A frameless 3.2 kW motor drives a vehicle's wheel gearbox. It needs a housing that holds the stator, centres the rotor and leads off heat. Lengths are from the mounting face, in mm.

- Mounting: a steel plate with a 100 H7 bore; four M8 screws on a 167 circle, at 45° to the vertical, pass through from the far end.
- Outside diameter up to 185, as gearbox screw washers lie round it.
- Front bearing: 25 x 52 x 15, starting at 5.
- Stator: 150 outside, 42 long, from 25 to 67; its last 6 are smaller windings. Torque up to 25 N m. It may run 80 K above ambient.
- Air gap to the rotor: 1.
- A steel end shield with the rear bearing closes it at 92, and centres in the stator's bore.
- Three 12 mm phase cables leave upward, each through an M20 x 1.5 gland.
- Splash water; 20 a year.

Aluminium carries the stator's heat to the outside, so I turn the housing from a sawn slug of 6061-T6 and anodise it. At 20 a year a casting pattern isn't worth its delay.

The 1 mm air gap depends on two diameters: the 52 mm bearing seat and the 150.1 mm stator bore. Both are cut in one chucking. A spigot 5 mm long enters the plate's bore.

The stator is bonded in, not shrunk. At 80 K the aluminium bore grows about 0.13 mm more than the steel, and would let a light press fit go. The 0.05 mm gap all round is for the adhesive, which sees only about 0.02 MPa from 25 N m. Its real load is that growth: set at room temperature, it would be pulled with 7 to 10 MPa at 80 K, which is too near what a plain epoxy holds when hot. So it must be a heat-curing epoxy, set at 120 °C, which is 80 K above a 40 °C day. The bore then shrinks onto the stator as it cools, and the bond stays pressed. At 120 °C the gap has opened to 0.13 mm, so the housing is cured with its far end up and a bead of spare epoxy round the stator's end, to run in. A turned plug in the bearing seat and the stator's own bore keeps the two in line until the epoxy has set.

An outside diameter of 184 mm leaves about 4 mm of wall on either side of the 9 mm tie screw holes. The gland threads sit 75 mm from the mounting face, behind the stator's core, and 22° apart, so the glands clear each other and the tie screws. The round wall falls away 0.8 mm under the edge of a 24 mm gland, where a washer couldn't keep splash water out. So each gland gets a spot face 1.5 mm deep, on which its washer lies flat and seals. At 30 mm across, it also clears the 27.7 mm corners of the gland's hexagon, and leaves 2 mm of wall to the far end. The joints at both ends have no seal of their own, so I set them in flange sealant.

The part in build123d (millimetres):

```python
"""Motor housing. The mounting face is z = 113, the far end lies toward +z, and -y is up."""

import math
from build123d import *

Z = Vector(0, 0, 1)
CLEAR = {3: 3.2, 4: 4.5, 5: 5.5, 6: 6.6, 8: 9, 10: 11, 12: 13.5}
CHEEK_Y = 88
CHEEK_T = 25
MOTOR_Y = CHEEK_Y + CHEEK_T
MOTOR_D = 184
MOTOR_END = 205
TIE_PCD = 167
STATOR = (150, 106, 42)
STATOR_Y = 138
GLAND_Y, GLAND_ANGLES = 188, (-22, 0, 22)  # one gland for each phase
GLAND_FACE = (30, 1.5)  # spot face under each gland: diameter, depth
MOTOR_BEARING, BEARING_Y, SHOULDER_BORE = (25, 52, 15), (118, 193), 44


def sin(degrees):
    return math.sin(math.radians(degrees))


def cos(degrees):
    return math.cos(math.radians(degrees))


def polar(r, degrees):
    return r * cos(degrees), r * sin(degrees)


def circle_of(pcd, count, start=0):
    return [polar(pcd / 2, start + 360 * k / count) for k in range(count)]


def on(point, way=Z, across=None):
    """A place whose z axis points along way."""
    return Location(Plane(origin=tuple(point), x_dir=across, z_dir=way))


def outline(corners):
    """A face through corners (u, v) or (u, v, radius)."""
    spots, edges, ends = [Vector(*c[:2]) for c in corners], [], []
    for k, (corner, p) in enumerate(zip(corners, spots)):
        if len(corner) < 3 or not corner[2]:
            ends.append((p, None, p))
            continue
        a, b = (spots[k - 1] - p).normalized(), (spots[(k + 1) % len(spots)] - p).normalized()
        half = a.get_angle(b) / 2
        reach = corner[2] * cos(half) / sin(half)
        ends.append((p + a * reach, p + (a + b).normalized() * corner[2] * (1 / sin(half) - 1), p + b * reach))
    for (start, middle, end), following in zip(ends, ends[1:] + ends[:1]):
        if middle is not None:
            edges.append(Edge.make_three_point_arc(start, middle, end))
        if (following[0] - end).length > 1e-6:
            edges.append(Edge.make_line(end, following[0]))
    return Face(Wire(edges))


def boss(d, points, way, length, mode=Mode.ADD):
    """Cylinders that start at points and run along way."""
    with Locations(*[on(p, way) for p in points]):
        Cylinder(d / 2, length, align=(Align.CENTER, Align.CENTER, Align.MIN), mode=mode)


def drill(d, points, way, depth):
    boss(d, points, way, depth, Mode.SUBTRACT)


def turned(profile):
    """A solid of revolution about z, from its half section (r, z)."""
    with BuildPart() as piece:
        with BuildSketch(Plane.XZ):
            add(outline(profile))
        revolve(axis=Axis.Z)
    return piece.part


TIE_BOLTS = circle_of(TIE_PCD, 4, 45)
GLAND_WAYS = [Vector(sin(a), -cos(a), 0) for a in GLAND_ANGLES]
GLANDS = [way * (MOTOR_D / 2 - GLAND_FACE[1]) + Z * GLAND_Y for way in GLAND_WAYS]
SEAT_R, STATOR_R, SEAT_END = MOTOR_BEARING[1] / 2, STATOR[0] / 2 + 0.05, BEARING_Y[0] + MOTOR_BEARING[2]  # the stator has a bond gap
HOUSING_PROFILE = [(SHOULDER_BORE / 2, MOTOR_Y - 5), (49.2, MOTOR_Y - 5), (49.97, MOTOR_Y - 4.2), (49.97, MOTOR_Y), (MOTOR_D / 2, MOTOR_Y), (MOTOR_D / 2, MOTOR_END),
                   (STATOR_R + 1, MOTOR_END), (STATOR_R, MOTOR_END - 1), (STATOR_R, STATOR_Y), (STATOR_R - 3, STATOR_Y), (STATOR_R - 3, SEAT_END),
                   (SEAT_R + 0.8, SEAT_END), (SEAT_R, SEAT_END - 0.8), (SEAT_R, BEARING_Y[0]), (SHOULDER_BORE / 2, BEARING_Y[0])]

with BuildPart() as housing:
    add(turned(HOUSING_PROFILE))
    drill(CLEAR[8], [(x, y, MOTOR_Y) for x, y in TIE_BOLTS], Z, MOTOR_END - MOTOR_Y)
    for at, way in zip(GLANDS, GLAND_WAYS):
        drill(GLAND_FACE[0], [at], way, 2 * GLAND_FACE[1])  # the gland's washer seals on this flat
        drill(20, [at], -way, 25)  # M20 x 1.5 for a cable gland

result = housing.part
```
